Three planet gears, each with 27 teeth of module 0.6 and 20 degrees, are driven by this central gear at 13.5 mm centre distance, with up to 8 N m at peak and 3,000 rpm. Taking the end face of its driving hub as zero (mm), the planets run from 1 to 11 with 0.1 float each way and a wall stands at 12.3, while on the other side the hub offers a ground 8.5 bore, 9 deep, as the only way to hold and drive the gear. A year's build takes 1,500.

Centre distance and planet fix the teeth: 2 x 13.5 / 0.6 - 27 = 18, with tips at 12 mm. A face 11.5 mm wide covers the planets through their float and stops 0.8 short of the wall.

Each mesh carries 8,000 / (3 x 5.4) = 494 N at peak, so the roots see 494 / (10 x 0.6 x 0.31) = 266 MPa. Through-hardened steel would bear that, but the flanks press at 190 x 2.5 x sqrt(494 / (10 x 10.8) x 2.5 / 1.5) = 1,310 MPa, far above the 800 or so that it lasts at. That calls for case-hardened 20MnCr5, good for about 1,500. Teeth are thinned by 0.03 mm for running play, and the tips are chamfered at the free end to enter the mesh.

The gear is held by a solid shank, 8.5 long and ground to 8.53, a 0.03 mm press in the hub. The shank lies under the 9.3 mm root circle, so the hob can run out past the teeth without cutting it, and the ends of the teeth form the shoulder that sets the depth.

The part in build123d (millimetres):

```python
"""Sun gear. Origin: the shoulder that seats on the hub. The shank lies under the roots, so the hob runs out."""

from math import acos, cos, degrees, pi, radians, tan
from build123d import *

EDGE = 0.3  # lead-in on fits
MODULE = 0.6
PRESSURE_ANGLE = 20
SUN_TEETH, PLANET_TEETH = 18, 27
RING_TEETH = SUN_TEETH + 2 * PLANET_TEETH
SUN_D = MODULE * (SUN_TEETH + 2)
THINNING = {SUN_TEETH: 0.03, PLANET_TEETH: 0.02, RING_TEETH: 0.02}  # with the play in the planets' needle bearings, 12 to 15 arcmin at the gearbox's output
ROOT_R = 0.2
TOOTH_CHAMFER = 0.4
SUN_W = 11.5
SUN_SEAT = 8.5
SHANK_L = 8.5
SHANK_D = SUN_SEAT + 0.03  # both ground; the press fit holds 18 N m at its loosest


def half_section(corners):
    """The sketch of a turned piece, from its (diameter, height) corners."""
    with BuildSketch(Plane.XZ) as section:
        with BuildLine():
            Polyline([(d / 2, z) for d, z in corners], close=True)
        make_face()
    return section.sketch


def tooth_end(tip_d, face, way, outward=1):
    """Corners of the lead-in on a gear's tips, from its face to beyond the tips."""
    return [(tip_d - outward * 2 * TOOTH_CHAMFER, face), (tip_d + outward * 2 * TOOTH_CHAMFER, face + way * 2 * TOOTH_CHAMFER)]


def gear_outline(teeth, internal=False):
    """An involute wheel with a tooth on +x; internal: the opening of a ring, with a gap on +x."""
    pitch_r, alpha = MODULE * teeth / 2, radians(PRESSURE_ANGLE)
    base_r = pitch_r * cos(alpha)
    inner_r = pitch_r - MODULE * (1 if internal else 1.25)
    outer_r = pitch_r + MODULE * (1.25 if internal else 1)
    width = pi * MODULE / 2 + THINNING[teeth] * (1 if internal else -1)

    def flank(r, side):
        roll = acos(min(1, base_r / r))
        angle = width / (2 * pitch_r) + tan(alpha) - alpha - tan(roll) + roll
        return Vector(r, 0).rotate(Axis.Z, side * degrees(angle))

    start_r, foot_r = max(base_r, inner_r - MODULE / 4), inner_r - MODULE / 2
    with BuildSketch() as tooth:
        with BuildLine():
            for side in (-1, 1):
                Spline([flank(start_r + (outer_r - start_r) * k / 5, side) for k in range(6)])
            ThreePointArc(flank(outer_r, -1), (outer_r, 0), flank(outer_r, 1))
            Polyline(flank(start_r, -1), flank(foot_r, -1), flank(foot_r, 1), flank(start_r, 1))
        make_face()
    with BuildSketch() as wheel:
        Circle(inner_r)
        with PolarLocations(0, teeth):
            add(tooth.sketch)
        root_r = outer_r if internal else inner_r
        fillet([v for v in wheel.vertices() if abs(Vector(v).length - root_r) < 0.001], ROOT_R)
    return wheel.sketch


teeth = gear_outline(SUN_TEETH)
blank = half_section([(0, SUN_W), *tooth_end(SUN_D, SUN_W, -1), (SUN_D + 2 * TOOTH_CHAMFER, 0), (0, 0)])
with BuildPart() as sun:
    revolve(blank, Axis.Z)
    extrude(teeth, SUN_W, mode=Mode.INTERSECT)
    with BuildSketch():
        Circle(SHANK_D / 2)
    extrude(amount=-SHANK_L)
    chamfer(sun.edges().sort_by(Axis.Z)[0], EDGE)

result = sun.part
```
